This pin joins a spring balancer's rod to a robot's lower arm. The rod's eye swings on it through about 170° under a pull of up to 30 kN, many times an hour.

Measure from the arm's outer boss face, which is 106 mm across. Inward from there, a 40 mm bore runs through the first wall to 73 mm. A slot for the eye follows, from 73 to 131 mm. The second wall has the same bore and ends at 163 mm; the pin must not stand out beyond it. The eye is centred at 102 mm and holds two bronze bushes, 40 mm bore and 52 mm long together.

The boss face has three M8 threads on a 76 mm circle. The bushes need grease, fed from the outer end, and the far end must open for flushing with an M8 plug. Dusty hall. We need 60 a year.

With the pull shared by two walls, the pin bends little. Taking the reactions some 15 mm inside each wall, the moment is about 465,000 N mm; on a 40 mm section that is 74 MPa. Wear decides the material instead: the bushes press with 30,000 / (40 × 52) = 14 MPa while they swing. So the pin is turned from 42CrMo4, and its journal is induction-hardened and ground to 39.96 mm.

It is 160 mm long and ends 3 mm inside the second wall. A flange 100 mm across and 8 mm thick, in one piece with it, takes three M8 screws and stops the pin from turning or creeping out.

A 6.5 mm grease way is drilled from both ends and meets in the middle, since one hole right through would be long for its width. Both mouths are tapped M8, for nipple and plug. A 4 mm cross hole leads to the eye at 102 mm.

The model, in CadQuery:

```python
"""Rod pin: z = 0 is the arm's boss face and z points outward, so depths into the arm are negative.

PIN_FACE and BALANCER_Y place that face and the eye's middle in the robot; only their difference, 102 mm, counts here.
"""

import cadquery as cq

LEAD_IN = 0.5
SLIP = 0.04
PITCH = {3: 0.5, 4: 0.7, 5: 0.8, 6: 1, 8: 1.25, 10: 1.5, 12: 1.75, 16: 2, 24: 2}
CLEAR = {3: 3.4, 4: 4.5, 5: 5.5, 6: 6.6, 8: 9, 10: 11, 12: 13.5, 16: 17.5, 20: 24}


def tap_drill(d, depth):
    return round(d - PITCH[d] + 0.01, 1), depth + 3 * PITCH[d]


BALANCER_Y = -175
PIVOT_BUSH_BORE = 40
ROD_PIN_PCD, ROD_PIN_LENGTH, PIN_FACE = 76, 160, -277

pin = (
    cq.Workplane("XY")
    .circle(100 / 2)
    .extrude(8)
    .union(cq.Workplane("XY").circle((PIVOT_BUSH_BORE - SLIP) / 2).extrude(-ROD_PIN_LENGTH))
    .faces("<Z or >Z")
    .edges()
    .chamfer(LEAD_IN)
)

pin = pin.cut(
    cq.Workplane("XY", origin=(0, 0, 8))
    .polarArray(ROD_PIN_PCD / 2, 60, 360, 3)
    .circle(CLEAR[8] / 2)
    .extrude(-10)
)

# and a grease way to the eye, drilled from both ends
core, deep = tap_drill(8, 10)
for z, inward in ((8, -1), (-ROD_PIN_LENGTH, 1)):
    for d, depth in ((8, 10), (core, deep), (6.5, 85)):
        pin = pin.cut(cq.Workplane("XY", origin=(0, 0, z)).circle(d / 2).extrude(inward * depth))

pin = pin.cut(
    cq.Workplane("XZ", origin=(0, 0, PIN_FACE - BALANCER_Y))
    .circle(4 / 2)
    .extrude(-PIVOT_BUSH_BORE / 2)
)

result = pin
```
